One hand lifts a pool cleaner out by this grip over its nose, still full of water, with 110 N at the middle; 30,000 are needed a year, for sun and chlorinated water. Measured from the machine's middle, and up from two flat seats on its 2.5 mm top shell, the seats start 74 mm to each side and run from 98 to 120 mm forward, with 3.9 mm holes open to the inside at 81.7 across, 102 forward and at 87 across, 112 forward; behind them the shell climbs to 16 mm above the seats at 79 mm forward and stays there back to 55 mm. Between the seats the nose slopes from 124.5 mm forward at seat level to 99 mm at 32 mm up, fingers must fit between it and the grip, and nothing may reach past 178 mm forward, where the tracks meet the wall.

The grip must clear the sloping nose, so I set the bar's rear face 137.5 mm forward and cut its underside away behind a front lip. That leaves about 24 mm for the fingers. I mould it in ASA, which stands the sun, as a channel open below with a 3.2 mm top and rear wall, so it drains and cools evenly. Thin ribs tie the channel's sides together.

Over 148 mm between the arms, 110 N gives 110 × 148 / 4 = 4,070 N mm. On roughly 350 mm³ of section that is about 12 MPa, low for ASA.

Four 3.5 mm thread-forming screws come up from inside into bosses, so no heads show. The arms run back to 55 mm forward, over the raised shell, but hang 0.3 mm clear of it, so the grip first pries about the seats' rear edge, 98 mm forward. Each side takes 55 N at about 147 mm forward, a lever of 49 mm, and its screws stand 14 and 4 mm ahead of that edge: the front one carries 55 × 49 × 14 / (14² + 4²), about 180 N. The 13 mm screw has some 7 mm of full thread in the boss; at 20 MPa in shear that holds π × 3.5 × 7 × 20, about 1,500 N, which is ample.

CAD program (CadQuery, mm):

```python
"""Handle. The origin is the machine's middle, on the floor: forward is -y, and the seats lie at z = 177."""

import math
import cadquery as cq

LEAST = 0.6  # degrees: draft on ribs, bores and deep cores
GAP = 0.3  # between mouldings that meet
SIDES = (1, -1)  # left, right
PILOT = {2.2: 1.7, 2.9: 2.3, 3.5: 2.7, 4.2: 3.3}  # cored holes for thread-forming screws
CHEEK_SIDE = [(-141, 122), (-113, 160, 30), (-100, 175, 30), (-79, 193, 8), (4, 193, 25), (68, 171, 100), (100, 153, 40), (114, 122)]  # y, z, radius
HANDLE_IN, HANDLE_END, HANDLE_SEAT, HANDLE_TOP, HANDLE_WALL = 74, -55, 177, 215, 3.2
HANDLE_SCREWS = [(81.7, -102), (87, -112)]
GRIP_HALF, GRIP_EDGE = 66, [(-152, 193), (-130, 203)]


def slope(degrees):
    return math.tan(math.radians(degrees))


def corners(points):
    """Each corner (x, y[, radius]) of a closed outline, with the unit vectors to the corner before and after it."""
    spots = [cq.Vector(p[0], p[1]) for p in points]
    for k, p in enumerate(points):
        yield spots[k], (spots[k - 1] - spots[k]).normalized(), (spots[(k + 1) % len(spots)] - spots[k]).normalized(), p[2] if len(p) > 2 else 0


def wire(points, z, plane="XY"):
    """The closed outline through these corners, rounded where a corner has a radius."""
    ends = []
    for at, back, on, radius in corners(points):
        half = back.getAngle(on) / 2
        run, inward = radius / math.tan(half), (back + on).normalized() if radius else back
        ends.append((at + back * run, at + inward * (radius / math.sin(half) - radius), at + on * run, radius))
    edges = []
    for (first, middle, last, radius), following in zip(ends, ends[1:] + ends[:1]):
        if radius:
            edges.append(cq.Edge.makeThreePointArc(first, middle, last))
        edges.append(cq.Edge.makeLine(last, following[0]))
    return cq.Wire.assembleEdges(edges).moved(cq.Location(cq.Plane.named(plane)) * cq.Location((0, 0, z)))


def inset(points, by):
    """The same outline drawn smaller all round."""
    hand = math.copysign(1, sum(a[0] * b[1] - a[1] * b[0] for a, b in zip(points, points[1:] + points[:1])))
    moved = []
    for at, back, on, radius in corners(points):
        before, after = cq.Vector(back.y, -back.x) * hand, cq.Vector(-on.y, on.x) * hand
        to = at + (before + after) * (by / (1 + before.dot(after)))
        convex = math.copysign(1, on.cross(back).z * hand)
        moved.append((to.x, to.y, max(radius - by * convex, 0.4) if radius else 0))
    return moved


def both(points):
    """A whole outline from its half at +x."""
    return list(points) + [(-p[0], *p[1:]) for p in reversed(points) if p[0]]


def oblong(x, y, long, wide):
    return [(x + a * long / 2, y + b * wide / 2) for a, b in ((1, -1), (1, 1), (-1, 1), (-1, -1))]


def loft(low, z0, high, z1):
    return cq.Workplane(obj=cq.Solid.makeLoft([wire(low, z0), wire(high, z1)], True))


def drafted(points, z0, z1, draft):
    """A prism that has this outline at z0 and narrows by the draft toward z1."""
    return loft(points, z0, inset(points, abs(z1 - z0) * slope(draft)), z1)


def prism(points, z0, z1, plane):
    along = cq.Plane.named(plane).zDir * (z1 - z0)
    return cq.Workplane(obj=cq.Solid.extrudeLinear(wire(points, z0, plane), [], along))


def across(points, x0, x1):
    """An outline in (y, z), drawn out along x."""
    return prism(points, x0, x1, "YZ")


def lengthwise(points, y0, y1):
    """An outline in (x, z), drawn out along y."""
    return prism(points, -y0, -y1, "XZ")


def peg(x, y, d, z0, z1, draft):
    """A boss or core pin: d across at z0, narrowing by the draft toward z1."""
    high = z1 - z0
    return cq.Workplane(obj=cq.Solid.makeCone(d / 2, d / 2 - high * slope(draft), high, cq.Vector(x, y, z0)))


def pilot(x, y, screw, mouth, end):
    """The cored hole for a thread-forming screw."""
    return peg(x, y, PILOT[screw], mouth, end, LEAST)


def spots(points):
    return [(side * x, y) for x, y in points for side in SIDES]


def handle_body(t=0.0):
    """The handle as a solid; inside its wall it runs out at the bottom."""
    low = both([(106.5, -166, 14), (105.5, -100, 400), (105.5, -40)])
    high = both([(77, -146, 12), (66, -100, 40), (66, -40)])
    body = loft(inset(low, t * 1.3), HANDLE_SEAT - 2, inset(high, t * 1.3), HANDLE_TOP + 1)
    side = inset([(HANDLE_END + 0.5, 170), (HANDLE_END, 201.5), (-102, 201.5, 30), (-141, HANDLE_TOP, 10), (-180, HANDLE_TOP - 1), (-180, 170)], t)
    slot = drafted(inset(both([(60, -137.5, 14), (HANDLE_IN, -123.5, 8), (HANDLE_IN, -30)]), -t), 170, 220, -0.6)
    body = body.intersect(across(side, -120, 120))
    if not t:
        body = body.edges().filter(lambda e: min(e.startPoint().z, e.endPoint().z) > 201 and e.geomType() != "LINE").fillet(2)
    return body.cut(slot)


def handle_underside():
    """What is cut from under the handle: it lies on its seats, clears the raised shell behind them (CHEEK_SIDE) by GAP, and rises to the front."""
    cheek = inset(CHEEK_SIDE, -GAP)
    grip = across([*GRIP_EDGE, *((y, 170) for y, _ in reversed(GRIP_EDGE))], -80, 80).intersect(
        lengthwise(both([(GRIP_HALF + 6, 170), (GRIP_HALF - 10, 210)]), -160, -120)
    )
    return (
        across([(-180, 160), (-180, 208), (-122, HANDLE_SEAT, 8), (-40, HANDLE_SEAT), (-40, 160)], -125, 125)
        .union(across(cheek, -125, 125))
        .union(grip)
    )


def make_handle():
    handle = handle_body().cut(handle_body(HANDLE_WALL))
    within = handle_body(1)
    for x, y in spots(HANDLE_SCREWS):
        handle = handle.union(peg(x, y, 6.4, HANDLE_SEAT - 1, 205, -LEAST).intersect(within))
    for x, y in spots(HANDLE_SCREWS):
        handle = handle.union(drafted(oblong(x, y, 50, 1.3), HANDLE_SEAT - 1, 210, -LEAST).intersect(within))
    for x in (-44, -15, 15, 44):
        handle = handle.union(drafted(oblong(x, -148, 1.2, 30), 180, 216, -0.5).intersect(within))
    handle = handle.cut(handle_underside())
    for spot, deep in zip(HANDLE_SCREWS, (17, 11.2)):
        for x, y in spots([spot]):
            handle = handle.cut(pilot(x, y, 3.5, HANDLE_SEAT, HANDLE_SEAT + deep))
    return handle


result = make_handle()
```
